The front of a small drone's camera housing needs a trim plate that makes one real lens and two ornamental ones look like a set. Take the tilt axis as datum: x across, y up, z forward. The plate is glued into a shallow pocket with its floor at z 10.5 and its rim at z 11.5. The pocket's edge runs 0.9 mm inside the outline (±10.2, −14.7), (±10.5, −2.4), (±13.4, 5.2), (±9.8, 9.5), with corner radii of 1.2, 3, 2 and 2 mm. In the floor, at the origin, is a recess 2.2 mm wide and 0.5 deep. The real lens barrel, 6 mm across, comes through at (0, −8) and ends at z 11.4; the ornaments, 4 mm across, sit at (±6.2, 4.2). It carries no load. Yearly number: 100,000.

A cosmetic plate in this number is a small ABS moulding. It is 1.0 mm thick, which brings it level with the rim, and 0.1 mm smaller than the pocket all round, so it drops in and centres itself for gluing.

The lens holes are 6.2 and 4.2 mm, 0.1 mm clear all round. Each has a raised ring 0.3 mm high with a sloping outside, so the real lens and the two ornaments get the same frame. A bar in the form of an upside-down Y, 1.2 mm wide and 0.35 high, parts the front into three panes, one to a lens.

The plate must lie flat on its glue and show no gate in front. So it is filled through a small sprue in the middle of its back, and the stub left there stands in the recess of the pocket's floor.

The model, in CadQuery:

```python
"""Camera face."""

import cadquery as cq

THIN = 1.0  # thickness of the plate, and depth of its pocket
CAMERA_FRONT = 11.5
FACE_OUTLINE = [(10.2, -14.7, 1.2), (10.5, -2.4, 3), (13.4, 5.2, 2), (9.8, 9.5, 2)]
FACE_BORDER, FACE_FORK, FACE_BAR = 0.9, -1, 1.2  # the rim round the face, and the Y that parts its three panes
LENS_LOW, LENS_D = (0, -8), 6
DUMMY_LENSES, DUMMY_D = [(6.2, 4.2), (-6.2, 4.2)], 4


def both_sides(half):
    """Corners of a symmetric outline, from those on its +x side."""
    return [*half, *((-c[0], *c[1:]) for c in reversed(half) if c[0])]


panes = both_sides(FACE_OUTLINE)
waist, top = FACE_OUTLINE[1], FACE_OUTLINE[3][1]
back = CAMERA_FRONT - THIN

# the opening in the rim, with its rounded corners
opening = cq.Workplane("XY", origin=(0, 0, back)).polyline([c[:2] for c in panes]).close().extrude(THIN)
for x, y, radius in panes:
    opening = opening.edges(cq.selectors.NearestToPointSelector((x, y, back + THIN / 2))).fillet(radius)
border = opening.faces("<Z").wires().val().offset2D(-(FACE_BORDER + 0.1))[0]

plate = cq.Workplane("XY").add(border).toPending().extrude(THIN)
limit = cq.Workplane("XY").add(border).toPending().extrude(THIN + 1)

fork = both_sides([
    (0, FACE_FORK),
    (waist[0], waist[1] - 1.6),
    (waist[0], waist[1] - 1.6 + FACE_BAR),
    (FACE_BAR / 2, FACE_FORK + FACE_BAR),
    (FACE_BAR / 2, top),
])
bars = cq.Workplane("XY", origin=(0, 0, CAMERA_FRONT)).polyline(fork).close().extrude(0.35).intersect(limit)
face = plate.union(bars)

for (x, y), d in ((LENS_LOW, LENS_D), *((at, DUMMY_D) for at in DUMMY_LENSES)):
    collar = cq.Workplane("XY", origin=(x, y, CAMERA_FRONT)).circle((d + 1.6) / 2).extrude(0.3, taper=30)
    hole = cq.Workplane("XY", origin=(x, y, back)).circle((d + 0.2) / 2).extrude(THIN + 0.3)
    face = face.union(collar).cut(hole)

result = face
```
